- Three pivot pins in a manipulator's linkage need something at each end that keeps them in place and covers the hole. All six ends should take the same part: 180 a year.
- Pins: 30 or 40 mm in diameter, each end tapped M12 on its axis.
- Each pin ends 0.5 mm inside the outer face of the plate that holds it. That face is the datum.
- The smallest plate has a round end of 76 mm diameter about the pin. Nothing may overhang it.
- Side load along the pin is small.
- People work near the linkage, so no sharp edges or protruding screw heads.
- Spray and stone dust.

A disc of 66 mm diameter covers both pin sizes and leaves 5 mm of the smallest plate's end visible all round. On the 40 mm pin it still bears on a 12.5 mm wide ring of plate.

Because the pin stops short of the face, the M12 screw pulls the cap against the plate, not against the pin. The pin can then neither wander nor rattle out.

The disc is 10 mm thick. A countersink of 27 mm takes the screw's head flush and is 6.75 mm deep, which leaves 3.25 mm of straight 13.5 mm hole under it. A 2 mm chamfer breaks the outer edge.

It is turned from S355 bar and parted off, one shape for all ends, and zinc-plated.

The part in FreeCAD (millimetres):

```python
"""Small pin cap."""

import FreeCAD as App
import Part
from FreeCAD import Vector

CLEAR = {4: 4.5, 5: 5.5, 6: 6.6, 8: 9, 10: 11, 12: 13.5, 16: 17.5, 20: 22}
PIN_SCREW = 12
BRIGHT_CAP_D = 66
PIN_CAP_T = 10


def section(*points):
    """Half section of a round piece, from (diameter, z)."""
    corners = [Vector(d / 2, 0, z) for d, z in points]
    return Part.Face(Part.makePolygon(corners + corners[:1]))


def sunk_d(d):
    """ISO 10642 head."""
    return round(2.24 * d + 0.1, 1)


d = BRIGHT_CAP_D
screw = PIN_SCREW

sunk, hole = sunk_d(screw), CLEAR[screw]
half = section(
    (hole, 0),
    (d - 2 * 0.5, 0),
    (d, 0.5),
    (d, PIN_CAP_T - 2),
    (d - 2 * 2, PIN_CAP_T),
    (sunk, PIN_CAP_T),
    (hole, PIN_CAP_T - (sunk - hole) / 2),
)
cap = half.revolve(Vector(0, 0, 0), Vector(0, 0, 1), 360)

result = cap
Part.show(result)
```
